Round M12 sockets break when someone trips over a lead, and a technician should be able to change one from outside. We need the small plate that carries such a socket on a robot arm. One arm has three, so 6,000 a year.

Take the socket's axis as datum. The socket has an M12 × 1 thread and a 14 mm hexagon that rests on the plate's outer face. Behind the plate is an 11 mm hole for its shank, with four M2.5 threads on a 17 mm square round it. At two of the places the plate lies in a recess 24 mm square with 3.2 mm corners. A rubber gasket goes underneath. Coolant is hosed at it (IP67), and the socket's shell must be earthed through the plate.

The plate has to hold a fine thread, sit flat on rubber and conduct. A 4 mm sheet of 5052-H32 does all three: it gives four turns of M12 × 1, and doesn't bow between screws 17 mm apart. I laser cut the square, tap the middle and anodise it, with the thread and the seats of the screws masked, so that the earth path stays bare. The gasket seals only the plate's underside. Coolant could still creep into the arm along the socket's thread and the four screws, so these go in with a thread-sealing compound, fresh at each change of socket. The compound doesn't conduct. Tightened threads normally still touch metal to metal through it, but the earth from the socket's shell to the arm must be measured each time.

The plate is 23 mm square with 3 mm corners. In the 24 mm recess that leaves 0.5 mm a side, enough to lift it out.

Four 2.9 mm holes pass the M2.5 screws. Between each of them and the socket's thread stand 4.6 mm of metal, and 1.55 mm remains to the edge.

The model, in build123d:

```python
"""Socket plate."""

import math
from collections import namedtuple
from build123d import *

PITCH = {2.5: 0.45, 3: 0.5, 4: 0.7, 5: 0.8, 6: 1.0, 12: 1.0, 25: 1.5}  # M12 x 1 and M25 x 1.5 are fine threads
CLEARANCE = {2.5: 2.9, 3: 3.4, 4: 4.5, 5: 5.5, 6: 6.6, 8: 9}
DRILL_ANGLE = 140
BOARD_SCREW = 2.5
SOCKET_PLATE = 23
SOCKET_PLATE_T = 4
SOCKET_PLATE_CORNER = 3
SOCKET_SCREWS = 17
SOCKET_THREAD = 12


def square(side):
    return [(x * side / 2, y * side / 2) for x in (-1, 1) for y in (-1, 1)]


def chamfered(points):
    """A half section (r, z); a third number breaks that corner."""
    out = []
    for before, point, after in zip([points[-1], *points], points, [*points[1:], points[0]]):
        if len(point) == 2:
            out.append(point)
            continue
        for other in (before, after):
            run = math.dist(point[:2], other[:2])
            out.append(tuple(p + (o - p) * point[2] / run for p, o in zip(point[:2], other[:2])))
    return out


def half_section(points):
    return Face(Wire.make_polygon([(r, 0, z) for r, z in chamfered(points)]))


def revolved(points, place=Plane.XY):
    return place * Solid.revolve(half_section(points), 360, Axis.Z)


def facing(place, z, way):
    """The face at z of a place that looks up (1) or down (-1) its axis."""
    return Plane(place.offset(z).origin, place.x_dir, place.z_dir * way)


Holes = namedtuple("Holes", "kind d depth face spots")


def holes(kind, d, depth, z, way, spots, place=Plane.XY):
    return Holes(kind, d, depth, facing(place, z, way), [(x, y * way) for x, y in spots])


def drilled(h):
    """Diameter and full depth of the drill that goes first."""
    if h.kind.startswith("tap"):
        return round(h.d - PITCH[h.d], 2), h.depth + 3 * PITCH[h.d]
    return (round(h.d - 0.2, 1), h.depth + 1) if h.kind.startswith("ream") else (h.d, h.depth)


def bore_all(listed):
    """Cuts the listed holes out of the part being built."""
    for h in listed:
        outline = [(0, 0.2), (h.d / 2, 0.2), (h.d / 2, -h.depth)]
        if h.kind in ("tap", "ream"):
            d, depth = drilled(h)
            outline += [(d / 2, -h.depth), (d / 2, -depth), (0, -depth - d / 2 / math.tan(math.radians(DRILL_ANGLE / 2)))]
        else:
            outline += [(0, -h.depth)]
        tool = revolved(outline)
        add([h.face.location * Pos(spot) * tool for spot in h.spots], mode=Mode.SUBTRACT)


def socket_plate_holes():
    return [holes("tap through", SOCKET_THREAD, SOCKET_PLATE_T, SOCKET_PLATE_T, 1, [(0, 0)]),
            holes("through", CLEARANCE[BOARD_SCREW], SOCKET_PLATE_T, SOCKET_PLATE_T, 1, square(SOCKET_SCREWS))]


with BuildPart() as plate:
    with BuildSketch():
        RectangleRounded(SOCKET_PLATE, SOCKET_PLATE, SOCKET_PLATE_CORNER)
    extrude(amount=SOCKET_PLATE_T)
    bore_all(socket_plate_holes())

result = plate.part
```
